- This arm carries a front caster ahead of a suspension beam. One is needed on each side of the robot, mirrored.
- Datum: the middle of the beam's four 6.6 mm holes, which lie at ±9 across and ±15 along. The beam is 34 wide and 25.8 high, and it ends 24 ahead of the datum. Its top is flat as far as 24.5 behind the datum, where the root of its pivot horn starts to rise; the arm must end before that.
- Caster: plate 60 x 60 with 6.6 holes on 44 x 44, centred 88 ahead and 18 outboard. Its top is level with the beam's top.
- All screws come from below; the caster must be changeable from there.
- Worst load (estimate): 1.7 kN upward at the caster's wheel, 66 ahead of the datum, when it strikes a sill.
- Indoors, dry.
- 2,000 a year, both hands together.

Beam and caster plate share one level, so a flat plate laid over both does the job. With threads right through it, the same piece turned over serves the other side, and one cut outline covers both hands.

An upward knock tries to peel the arm off the beam, so the weak section is at the front pair of beam screws. There 34 mm less two 6 mm holes leaves 22. In 10 mm plate that gives 1,700 x 51 / (22 x 10² / 6) = 236 MPa, against about 275 for 6061-T6; the caster's 18 mm offset adds some twist, so it is to be tested. Plate of 8 mm would reach 369 and bend.

The arm is 34 wide over the beam and flares outboard to 65 for the caster. Eight M6 threads use the full thickness, so no nuts are needed above. It is laser-cut, drilled and tapped.

The part in CadQuery (millimetres):

```python
"""Rocker arm. The front half of a rocker, which carries the caster; the right one is this, turned over.

The brief's datum lies at x = 142, y = -142. Ahead is -y, outboard is +x, and z = 0 is the middle of the plate's thickness.
"""

import cadquery as cq

CASTER_X = 160
CASTER_Y = 230
CASTER_HOLES = 22
ROCKER_X = 142
ROCKER_T = 10
CARRIER_W = 34
CAP_SCREW_X = 9
ROCKER_SCREW_Y = (-157, -127)


def four(x, y):
    return [(-x, -y), (x, -y), (-x, y), (x, y)]


def about(centre, points):
    return [(centre[0] + x, centre[1] + y) for x, y in points]


CASTER_SCREWS = about((CASTER_X, -CASTER_Y), four(CASTER_HOLES, CASTER_HOLES))
ROCKER_IN, ROCKER_OUT, ROCKER_FRONT, ROCKER_WIDE, ROCKER_KNEE = ROCKER_X - CARRIER_W / 2, ROCKER_X + CARRIER_W / 2, -CASTER_Y - 30, CASTER_X + 30, -165


def rocker_outline(back, room=0.0):
    """The left rocker arm in plan, with so much room round it."""
    flare = ROCKER_WIDE - ROCKER_OUT
    return cq.Workplane("XY").polyline([
        (ROCKER_IN - room, back),
        (ROCKER_IN - room, ROCKER_FRONT - 2 * room),
        (ROCKER_WIDE + room, ROCKER_FRONT - 2 * room),
        (ROCKER_WIDE + room, ROCKER_KNEE - flare + room),
        (ROCKER_OUT + room, ROCKER_KNEE + room),
        (ROCKER_OUT + room, back),
    ]).close()


ROCKER_SCREWS = [(x, y) for x in (-CAP_SCREW_X, CAP_SCREW_X) for y in ROCKER_SCREW_Y]

result = (
    rocker_outline(ROCKER_SCREW_Y[1] + 9)
    .extrude(ROCKER_T / 2, both=True)
    .edges("|Z")
    .fillet(6)
    .faces(">Z")
    .workplane(origin=(0, 0, 0))
    .pushPoints(about((ROCKER_X, 0), ROCKER_SCREWS) + CASTER_SCREWS)
    .hole(6)
)
```
